- Purpose: closes a ring of 16 plastic fingers onto a rubber sleeve and cable, in an insulating Ex e cable gland.
- Datum: the nut's rim, z = 0, + toward the cable.
- Body: external thread 43 x 2, right hand, one start. Its end stands at z = 7 with the nut open and z = 19 at the stop, 12 mm later.
- Fingers, straight: heads 40.4 mm across, 6.5 mm long, tips rounded 1 mm. Tips at z = 17.5 open and 29.5 at the stop; roots 20.5 mm below the tips, on a 35.8 mm circle. Open, they must be free; at the stop, bent in by about 20°.
- Passes a 28 mm cable, but holds back a 29.5 mm foam disc that a finger can push out.
- 46 mm spanner, 10 N·m.
- Length at most 35 mm.
- Light blue; flame retardant; -40 to +70 °C.
- 100,000 a year.

A 43 mm thread under 46 mm flats leaves only 1.3 to 1.5 mm of wall in the middle of each flat, so the nut needs a stiff material: PA6-GF30 V0, coloured blue. It is injection moulded on a core that unscrews, and parted at the rim.

The thread runs to 19 mm. From 19.5 mm a cone narrows from 40.8 to 29 mm over 6 mm, about 45°. It meets the finger tips after 2.8 mm of travel. A blunter cone would close them in less travel, but need more thrust for the same squeeze. The 29 mm mouth then rides up the heads' backs and gives the last of the 20°. Its inner edge is rounded 0.6 mm, so that it slides. The same mouth clears the cable by 1 mm and is 0.5 mm too small for the disc.

Outside, the flats have 0.5° of draft and the corners are rounded to 51 mm. Two bands of 0.2 mm flutes on each flat keep off its thin middle.

CAD program (CadQuery, mm):

```python
"""Cap nut."""

from math import cos, isclose, radians, sqrt, tan
import cadquery as cq

FLATS, CORNERS = 46, 51  # the hexagon, ISO 272 spanner size 46
DRAFT, BLEND_R = 0.5, 0.5
SLOPE = tan(radians(DRAFT))
CAP_D = 43
NUT_L, NUT_HEX_L, NUT_CHAMFER, CORNER_R = 29.5, 21.5, 1.5, 7
FACE_D, DOME_R = 38.5, 11
MOUTH_D, MOUTH_L, MOUTH_R = 29, 4, 0.6
NUT_THREAD_L, CONE_D, CONE_Z = 19, 40.8, 19.5  # the clamping cone leads from the thread's crests to the mouth
FLUTES, FLUTE_PITCH, FLUTE_DEPTH, FLUTE_Z, BAND_PITCH = 8, 0.85, 0.2, 2.5, 14

waist = FLATS / 2 - NUT_L * SLOPE
flute_l = NUT_HEX_L - FLUTE_Z
flute = (
    cq.Workplane("XY", origin=(0, 0, FLUTE_Z))
    .polygon(4, 2 * FLUTE_DEPTH)
    .workplane(offset=flute_l)
    .polygon(4, 2 * (FLUTE_DEPTH + flute_l * SLOPE * sqrt(2)))
    .loft()
)

hexagon = (
    cq.Workplane("XY")
    .polygon(6, (FLATS - 2 * CORNER_R) / cos(radians(30)))
    .offset2D(CORNER_R)
    .extrude(NUT_L, taper=DRAFT)
)

# The corners' chamfer and the dome; inside, the mouth, the cone and the thread
section = (
    cq.Workplane("XZ")
    .polyline([
        (FACE_D / 2, NUT_L), (MOUTH_D / 2 + MOUTH_L * SLOPE, NUT_L), (MOUTH_D / 2, NUT_L - MOUTH_L),
        (CONE_D / 2, CONE_Z), (CAP_D / 2, NUT_THREAD_L), (CAP_D / 2, 0), (CORNERS / 2, 0),
        (CORNERS / 2, NUT_HEX_L - NUT_CHAMFER), (waist, NUT_HEX_L),
    ])
    .radiusArc((FACE_D / 2, NUT_L), -DOME_R)
    .close()
    .val()
)
section = section.fillet2D(MOUTH_R, sorted(section.Vertices(), key=lambda v: v.X)[:2])
section = section.fillet2D(BLEND_R, [v for v in section.Vertices() if isclose(v.Z, NUT_THREAD_L)])
envelope = cq.Workplane("XZ").newObject([section]).toPending().revolve(360, (0, 0, 0), (0, 1, 0))
nut = hexagon.intersect(envelope)

# Two bands of flutes on each flat
offsets = [
    band * BAND_PITCH / 2 + (i - (FLUTES - 1) / 2) * FLUTE_PITCH
    for band in (-1, 1)
    for i in range(FLUTES)
]
flutes = [
    flute.translate((FLATS / 2, y, 0)).rotate((0, 0, 0), (0, 0, 1), angle).val()
    for angle in range(30, 390, 60)
    for y in offsets
]

result = cq.Workplane(obj=nut.val().cut(*flutes))
```
